Here is a current path to design for the battery of a cordless pool robot. Nine 18650 cells stand in an arc round the motor; your part joins the ends of six neighbours. Three of these ends are positive and three negative, so it ties each three in parallel and puts the two groups in series.

From the motor's axis, the cells' centres lie on a radius of 40 mm, 29 degrees apart, with all ends level. A cell is 18.4 mm across, and its positive button 6.6 mm. The button stands 1.2 mm above the rim of the can, which is the negative pole. The motor reaches a radius of 28.5 mm and the housing's wall begins at 53.5 mm.

The pack gives 3.3 A in steady running, and the controller cuts off at 6.5 A. Between neighbouring cells I accept 10 mV of loss at 3.3 A. The housing is dry, though damp air may get in. Each robot takes two, so 60,000 a year.

The full current flows only between the third and fourth cell, over 20 mm. Steel is enough for that: with a strip of 7 x 0.2 mm the section there is at least 1.36 mm², so 0.13 x 0.020 / 1.36 gives 1.9 mΩ. The loss is 6 mV at 3.3 A, and 0.08 W at the cut-off. Pure nickel would lose less, but costs more and is not needed.

I blank the strip from DC01 coil that is bought nickel-plated, against damp air. The blanked edges stay bare and may rust. If rust took 0.5 mm from each, 1.16 mm² would remain between the third and fourth cell, and the loss would be 7.4 mV, still within your 10 mV. At 0.2 mm it spot-welds easily to the cells.

At each positive end the strip crosses the can's negative rim, 1.2 mm below. The cell's thin sleeve alone is not enough there: a strip pressed down could cut through it and short the cells. So I put a self-adhesive ring of fish paper on each positive end before welding, three to a strip, 18 mm outside, 8 mm inside and 0.2 mm thick. It clears the button by 0.7 mm all round and lies 1 mm below the strip, so the strip stays flat.

The outline follows the arc in straight runs that bend at the four middle cells, so the part stays flat and needs no forming. The band lies between radii of 34.7 and 43.5 mm, well clear of motor and wall. It runs 7 degrees, or 4.9 mm, past the centre of each end cell, which leaves room for the welds there. The shape is symmetrical, so it serves at the top and at the bottom of the pack.

The part in CadQuery (millimetres):

```python
"""Link strip."""

import math
import cadquery as cq

CELL_R = 40
CELL_STEP = 29
STRIP_T, STRIP_W = 0.2, 7  # an insulating ring on each positive end guards the can's rim


def sin(degrees):
    return math.sin(math.radians(degrees))


def cos(degrees):
    return math.cos(math.radians(degrees))


def polar(r, degrees):
    return r * cos(degrees), r * sin(degrees)


def strip_outline(cells):
    """A welded link along that many cells, centred on +y."""
    angles = [90 + (k - (cells - 1) / 2) * CELL_STEP for k in range(cells)]
    angles = [angles[0] - 7, *angles[1:-1], angles[-1] + 7]
    return [polar(CELL_R + STRIP_W / 2, a) for a in angles] + [polar(CELL_R - STRIP_W / 2, a) for a in angles[::-1]]


cells = 6

link = cq.Workplane("XY").polyline(strip_outline(cells)).close().extrude(STRIP_T)

result = link
```
